Inside a laser marking head, cylindrical optics of 34 mm nominal diameter, with aluminium barrels of 33.96 mm, must lie on a common beam axis 26 mm above a flat base plate. This support holds them: one carries a 110 g beam expander 60 mm long, and two share a 380 g isolator 126 mm long. M4 screws come up through 4.5 mm holes in the base, 21 mm to each side of the axis. Neighbouring electronics leave 31 mm on one side of the axis and 35 mm on the other. The optics are slid in and turned during alignment, then fixed so that they can be released again. That makes 36 a year.

A closed bore puts every optic at the same height without adjustment, provided base face and bore are milled in one clamping. The 34 mm bore has a small lead-in, and the optic slides and turns in it until one M4 set screw from the top holds it. That screw presses the barrel down onto the bottom of the bore, so any play always goes the same way. The screw needs a brass tip: bare steel would raise a burr on the aluminium barrel, which could then jam in a bore with only 0.04 mm of play.

The block is 6061-T6, 54 mm wide and 52 mm high, so it clears the electronics by at least 4 mm. Around the bore 9 to 10 mm of metal remains. The top corners are cut off at 12 mm.

The base screws enter blind threads beside the bore, not under it. At 14 mm thick, one support is enough for the short expander, while the isolator gets its direction from two. Sideways the base screws can't locate it: in their 4.5 mm holes each support could shift by 0.25 mm either way and turn by about 0.7°, while a barrel with 0.04 mm of play already jams in a 14 mm long bore that is turned by 0.16°. So all three supports are pushed against one straight strip while their screws are tightened. The side face that meets it is milled in the same clamping as the bore, 27 mm from the bore's axis to within 0.02 mm. It is the right-hand one, seen from the end with the lead-in; the left one looks the same but isn't held so closely.

The strip is asked of the base plate's designer: 5 x 5 mm key steel, 160 mm long, pressed into a slot 2.5 mm deep, with its near face 27 mm from the beam axis. It lies on the side with 35 mm of room, where 3 mm remain to the electronics.

The model, in CadQuery:

```python
"""Optic saddle."""

import cadquery as cq

PITCH = {3: 0.5, 4: 0.7, 5: 0.8, 6: 1, 8: 1.25, 10: 1.5, 20: 2.5}
CORE = {3: 2.5, 4: 3.3, 5: 4.2, 6: 5, 8: 6.8, 10: 8.5, 20: 17.5}
LEAD_IN = 0.5
HEAD_BASE_T = 12
BEAM_Z = 38
OPTIC_D = 34
SADDLE_W = 54  # one side face, milled with the bore, is pushed against a strip in the base
SADDLE_T = 14
SADDLE_H = 52
SADDLE_HOLES = 42


def tap(wp, m, depth):
    """Blind thread over a tap drill that runs three pitches deeper."""
    return wp.cboreHole(CORE[m], m, depth, depth + 3 * PITCH[m])


def seat(wp, d, depth):
    """A bored seat with its lead-in."""
    return wp.cskHole(d, d + 2 * LEAD_IN, 90, depth)


AXIS_H = BEAM_Z - HEAD_BASE_T


def make_optic_saddle():
    saddle = (
        cq.Workplane("XY")
        .box(SADDLE_W, SADDLE_T, SADDLE_H, centered=(True, True, False))
        .edges("|Y and >Z")
        .chamfer(12)
    )
    saddle = seat(saddle.faces("<Y").workplane(origin=(0, 0, AXIS_H)), OPTIC_D, SADDLE_T)
    saddle = tap(
        saddle.faces("<Z")
        .workplane(origin=(0, 0, 0))
        .pushPoints([(-SADDLE_HOLES / 2, 0), (SADDLE_HOLES / 2, 0)]),
        4,
        10,
    )
    return saddle.faces(">Z").workplane(origin=(0, 0, 0)).hole(4, SADDLE_H - AXIS_H)


result = make_optic_saddle()
```
